One pin on a pair of snips does two jobs: it hinges a blade tail, 7.4 mm thick with a 5.0 mm eye, inside a handle channel that is 12 mm wide outside and has 5.0 mm holes in both 2 mm walls, and above the handle it is the post that a latch hooks. Measured from the handle's outer face, the latch lies from 0.7 to 2.7 mm, and its notch, about 7.5 mm wide with 2.9 mm corner radii, pulls sideways with about 23 N and must not slip off upward. The tail loads the pin with up to 1,600 N, the joint must stay free to turn, and 30,000 are needed a year for damp, oily use.

The two jobs get two diameters. Inside the handle a 4.9 mm shank carries the tail in double shear: 1,600 N over 2 × 18.9 mm² is about 42 MPa. Above the handle a 5.9 mm neck stands on the outer face, since it cannot enter the 5.0 mm hole, and its 2.95 mm radius nearly matches the corners of the latch's notch.

The neck is 3.2 mm high, which leaves 0.5 mm above the latch. A 7.6 mm cap then overhangs the neck by 0.85 mm all round and keeps the hook from lifting off.

At the far end only a 3.1 mm tenon is spun over, on a washer. It has 40 % of the shank's area, so setting it does not swell the shank in the eye. The post is cold headed from 23MnB4, left unhardened so that the tenon can be formed, and blackened.

The part in CadQuery (millimetres):

```python
"""Catch post."""

import cadquery as cq

PIN_D = 4.9
HANDLE_W = 12
LATCH_T = 2
WASHER_GAP = 0.7
LATCH_TOP = WASHER_GAP + LATCH_T
CAP_D, CAP_H, SHOULDER_D = 7.6, 1.8, 5.9
NECK_TOP = LATCH_TOP + 0.5  # the post's neck leaves room over the hook; it has no waist
TENON_D, SET_D, SET_H = 3.1, 4.6, 1.2
BURR_T = 0.5

grip = HANDLE_W

z = -grip - BURR_T

# Half section: r, z
profile = [
    (0, NECK_TOP + CAP_H + 0.3),
    (CAP_D / 2, NECK_TOP + CAP_H),
    (CAP_D / 2, NECK_TOP),
    (SHOULDER_D / 2, NECK_TOP),
    (SHOULDER_D / 2, 0),
    (PIN_D / 2, 0),
    (PIN_D / 2, -grip),
    (TENON_D / 2, -grip),
    (TENON_D / 2, z),
    (SET_D / 2, z),
    (SET_D / 2, z - SET_H),
    (0, z - SET_H),
]

post = cq.Workplane("XZ").polyline(profile).close().revolve(360, (0, 0, 0), (0, 1, 0))

# Cap's upper rim, cap's lower rim, set end of the tenon
post = post.faces(">Z").edges("%CIRCLE").fillet(0.6)
post = (
    post.edges("%CIRCLE")
    .filter(lambda e: e.radius() > SHOULDER_D / 2 + 0.1 and abs(e.Center().z - NECK_TOP) < 0.01)
    .fillet(0.2)
)
result = post.faces("<Z").edges("%CIRCLE").fillet(0.8)
```
